Six cables (14, 12, two of 8 and two of 6 mm) rise through the middle of a robot's turning base joint and must never touch its gears or their grease. Take the underside of the joint's fixed carrier as zero, upward positive. The carrier has a 48 mm bore and four M4 threads on a 58 mm circle; below it there is room 90 mm across. A gear with a 45 mm bore spins round the passage at up to 1,100 rpm between 45 and 154. A lip seal for a 42 mm shaft turns with the roof from 164 to 171, and a rubber bushing for a 42 mm tube caps the top, with a skirt that reaches 5 mm down the outside. 300 are needed yearly.

The passage stays still while gear and seal turn round it, so it is a tube screwed to the carrier. The seal sets the outside at 42 mm, which leaves 1.5 mm to the gear's bore. A 3 mm wall gives a 36 mm bore. The cables fill 424 of its 1,018 mm², so they can still shift as the joint twists them.

I turn it from thick C45 tube, because flange, spigot and seal surface must run true to each other, and blacken it. Turning leaves a fine spiral that would carry grease past the lip, so before blackening the seal's track, from 162 to 173, is plunge-ground to Ra 0.2 to 0.8. A 70 mm flange, 5 mm thick, takes four M4 screws under the carrier. Above it a spigot of 47.96 mm, 9 mm long, centres the tube in the 48 mm bore. An O-ring groove in that spigot, 2.8 mm wide and 1.6 deep, keeps grease from creeping down past the flange. The cables bend into the tube's lower mouth and twist there, and would chafe on a steel edge with only a 0.5 mm chamfer, so the mouth is rounded to a 3 mm radius.

The tube ends at 179, 8 mm above the roof, so the bushing's skirt clears the turning seal. The 0.5 mm chamfer narrows the end only to 41 mm, but the seal wants about 38.5, or its lip can fold as the tube comes up against it. A longer chamfer would cost the bushing its grip, so the tube goes in under a thin mounting cap that tapers from 42.6 mm over the end to 38 at its nose, and is then pulled off.

CAD program (build123d, mm):

```python
"""J1 cable tube."""

import math
from typing import NamedTuple
from build123d import *

UP = (0, 0, 1)
DOWN = (0, 0, -1)
FROM_TOP = (Align.CENTER, Align.CENTER, Align.MAX)
PITCH = {3: 0.5, 4: 0.7, 5: 0.8, 6: 1, 8: 1.25, 10: 1.5, 12: 1.75, 16: 2}
CLEAR = {3: 3.4, 4: 4.5, 5: 5.5, 6: 6.6, 8: 9, 10: 11, 12: 13.5, 16: 18}
LEAD_IN = 0.5
FIT = 0.04


class Holes(NamedTuple):
    """Like holes. kind: drilled, flat (counterbore, spot face), tapped, reamed, gauge (reamed to its floor, in a jig) or bored; way points out of the metal."""
    points: list
    way: tuple
    d: float
    depth: float
    kind: str = "drilled"
    through: bool = False


def polar(r, angle):
    return r * math.cos(math.radians(angle)), r * math.sin(math.radians(angle))


def spaced(count, start=0):
    return [start + 360 * k / count for k in range(count)]


def ring(circle, angles, centre=(0, 0)):
    return [(centre[0] + u, centre[1] + v) for u, v in (polar(circle / 2, a) for a in angles)]


def on_z(z, spots):
    return [(x, y, z) for x, y in spots]


CORNERS = spaced(4, 45)


class Cycloid(NamedTuple):
    """Sizes of the joint's reducer; only its bore is used here."""
    flange: float
    thick: float
    spigot: float
    spigot_l: float
    skirt: float
    skirt_l: float
    carrier: float
    length: float
    pilot: float
    bore: float
    circle: float
    screw: int
    count: int
    out_circle: float
    out_screw: int
    out_angles: list
    crank: float
    sun: float


J1_RV = Cycloid(222, 22, 182, 14, 182, 20, 160, 48, 90, 48, 204, 10, 8, 125, 10, spaced(9), 58, 61)
O_GROOVE = 1.6
O_WIDE = 2.8
TUBE_D, TUBE_BORE, TUBE_FLANGE, TUBE_CIRCLE, TUBE_SPIGOT, TUBE_L = 42, 36, 70, 58, 9, 179


def at(point, way=UP, turn=0):
    """A place whose z axis points along way, turned about it."""
    return Plane(point, x_dir=(0, 1, 0) if way[0] and not way[2] else (1, 0, 0) if not way[0] else (way[2], 0, -way[0]), z_dir=way).location * Rot(0, 0, turn)


def broken(profile, size=LEAD_IN):
    """A turned section (d, z), counterclockwise, as (r, z) with its square outer edges chamfered."""
    points, section = [Vector(d / 2, z) for d, z in profile], []
    for before, p, after in zip(points[-1:] + points, points, points[1:] + points[:1]):
        a, b = before - p, after - p
        if size and p.X and abs(a.dot(b)) < 1e-6 and b.cross(a).Z > 0 and min(a.length, b.length) > 1.1:
            section += [p + a.normalized() * size, p + b.normalized() * size]
        else:
            section.append(p)
    return [(p.X, p.Y) for p in section]


def turned(profile, size=LEAD_IN, place=Location(), mode=Mode.ADD):
    """Revolves a section (d, z) about the z axis of place."""
    section = Face(Wire.make_polygon([(r, 0, z) for r, z in broken(profile, size)])).moved(place)
    revolve(section, Axis.Z.located(place), mode=mode)


def cut(*groups):
    """Holes; threads are plain, with the tap drill three pitches deeper, and bores have a lead-in."""
    for h in groups:
        with Locations(*[at(p, h.way) for p in h.points]):
            with Locations((0, 0, 1)):
                Cylinder(h.d / 2, h.depth + 1 + h.through, align=FROM_TOP, mode=Mode.SUBTRACT)
            if h.kind == "tapped" and not h.through:
                Cylinder(tap_drill(h.d) / 2, h.depth + 3 * PITCH[h.d], align=FROM_TOP, mode=Mode.SUBTRACT)
            if h.kind == "reamed" and not h.through:
                Cylinder(h.d / 2 - 0.1, h.depth + 1, align=FROM_TOP, mode=Mode.SUBTRACT)
            if h.kind == "bored":
                Cone(h.d / 2, h.d / 2 + LEAD_IN, LEAD_IN, align=FROM_TOP, mode=Mode.SUBTRACT)


def o_groove(d, z):
    """For an O-ring on a spigot that goes into a bore of that diameter."""
    turned([(d - 2 * O_GROOVE, z - O_WIDE / 2), (d + 1, z - O_WIDE / 2), (d + 1, z + O_WIDE / 2), (d - 2 * O_GROOVE, z + O_WIDE / 2)], 0, mode=Mode.SUBTRACT)


def tap_drill(d):
    return round(d - PITCH[d] + 0.01, 1)


# The upper end's chamfer is too short for the seal's lip: the tube goes in under a tapered mounting cap.
TUBE_SECTION = [(0, -5), (TUBE_FLANGE, -5), (TUBE_FLANGE, 0), (J1_RV.bore - FIT, 0), (J1_RV.bore - FIT, TUBE_SPIGOT), (TUBE_D, TUBE_SPIGOT), (TUBE_D, TUBE_L), (0, TUBE_L)]
TUBE_WAY = Holes([(0, 0, TUBE_L)], UP, TUBE_BORE, TUBE_L + 5, "bored", True)
TUBE_MOUTH_R = 3  # rounds the lower mouth, where the cables bend in and twist
TUBE_HOLES = Holes(on_z(-5, ring(TUBE_CIRCLE, CORNERS)), DOWN, CLEAR[4], 5, through=True)

with BuildPart() as tube:
    turned(TUBE_SECTION)
    cut(TUBE_WAY)
    fillet(tube.edges().group_by(Axis.Z)[0].sort_by(SortBy.LENGTH)[0], TUBE_MOUTH_R)
    o_groove(J1_RV.bore, TUBE_SPIGOT / 2)
    cut(TUBE_HOLES)

result = tube.part
```
